A pump hangs under a folded shelf that is pushed into a steel housing from its open end. One person does this and can't see the far end. We need something on each side wall to carry the shelf while it slides and to stop it where its side screws meet their holes.

Take the inner end of the shelf's leg, at its lower edge, as zero. The leg is 1.9 mm thick and its lower edge is 132 mm long. It runs 0.5 mm off the wall. The housing's open end is 152 mm away. A valve that hangs under the shelf passes 6 mm from the wall. Shelf and pump weigh about 3 kg, and once in place the screws hold them. Two per machine, 300 a year, outdoors.

The leg covers the space from 0.5 to 2.4 mm off the wall, so a flat strip standing on edge against the wall can carry it. I cut it from 4.76 mm S235. That supports the leg's full thickness and leaves just over 1 mm to the passing valve.

The strip is 156 mm long and 10 mm high. It starts 3 mm inside the open end. There its top edge drops by 4 mm over a 12 mm ramp, so the leg finds its way up without being aimed. At the inner end a stop, 7 mm long, rises 8 mm above the running edge. The leg meets it exactly at zero, and the screw holes line up by feel.

Stop, rail and ramp are one laser-cut outline with no bends. It has no hand, so the same piece fits both walls. It is welded on and plated with the housing.

The model, in build123d:

```python
"""Shelf rail. Drawn flat, with its origin in the corner that the shelf's leg runs up to."""

from build123d import *

PLATE = 4.76
SHELF_LEFT = -236
SHELF_RIGHT = -85
RAIL_H, RAIL_RAMP, RAIL_STOP = 10, (12, 4), (7, 8)  # the shelf slides in on two rails, up to their stops

entry = SHELF_LEFT - SHELF_RIGHT + 2
with BuildPart() as rail:
    with BuildSketch():
        Polygon((entry, -RAIL_H), (RAIL_STOP[0], -RAIL_H), RAIL_STOP, (0, RAIL_STOP[1]), (0, 0), (entry + RAIL_RAMP[0], 0), (entry, -RAIL_RAMP[1]), align=None)
    extrude(amount=PLATE)

result = rail.part
```
